A floor scrubber dries the floor with two curved rubber blades under a flat carrier. This piece backs the rear blade and holds it true from tip to tip. 800 a year; always wet, with detergent.

Datum: x from the centre line, y rearward from the drive axle, z from the floor, in mm.
- The carrier is a 6 mm stainless plate, underside at z 58, about 90 wide where it is held. The robot holds it only at x ±133, while the blade runs to x ±372.
- The blade is 3 thick. Its front face must follow a radius of 490 about y −212.
- A 2 mm strap clamps it from behind with six M5 × 10 screws at x ±66, ±200 and ±330, z 40.
- Below about z 25 the blade must be free to bend.

The carrier alone is too limp for its long overhangs: where they begin, the plate has 90 × 6³ / 12 = 1,620 mm⁴. An upright strip beneath it, 5 mm thick and 34 high, brings 5 × 34³ / 12 = 16,400 mm⁴ by itself. So the piece that backs the blade also makes the carrier stiff.

It is laser-cut from 304 sheet and rolled, so that its rear face has the 490 mm radius; over the arc it is about 845 mm long. It reaches from the plate's underside down to z 24, and leaves the blade's lip free below.

The 5 mm thickness suits the screws. Of their 10 mm, strap and blade take 5, and the rest fills the six tapped holes and ends flush, so no tips catch dirt inside the suction chamber. Stainless needs no coating that the blade could rub off. The edges are brushed, as people handle this part when they change blades, and the welded carrier is passivated.

The model, in OpenSCAD:

```openscad
// Rear rib.

$fn = 96;

BEAM_Z = 58;
BEAM_HALF = 372;
RIB_T = 5;
REAR_ARC = [490, -212];  // radius and centre of the face that the blade lies on
RIB_Z = 24;
STRAP_SCREW_Z = 40;
STRAP_SCREWS = [-330, -200, -66, 66, 200, 330];
hole = 5;
eps = 2;

function arc_angle(arc, x) = asin(x / arc[0]);

sweep_angle = 2 * arc_angle(REAR_ARC, BEAM_HALF);

module strip() {
    rotate([0, 0, 90 - sweep_angle / 2])
        rotate_extrude(angle = sweep_angle, $fn = 1080)
            translate([REAR_ARC[0] - RIB_T, RIB_Z])
                square([RIB_T, BEAM_Z - RIB_Z]);
}

// A radial screw hole through the rib
module bore(x) {
    rotate([0, 0, -arc_angle(REAR_ARC, x)])
        translate([0, REAR_ARC[0] - RIB_T - eps, STRAP_SCREW_Z])
            rotate([-90, 0, 0])
                cylinder(d = hole, h = RIB_T + 2 * eps);
}

translate([0, REAR_ARC[1], 0])
    difference() {
        strip();
        for (x = STRAP_SCREWS)
            bore(x);
    }
```
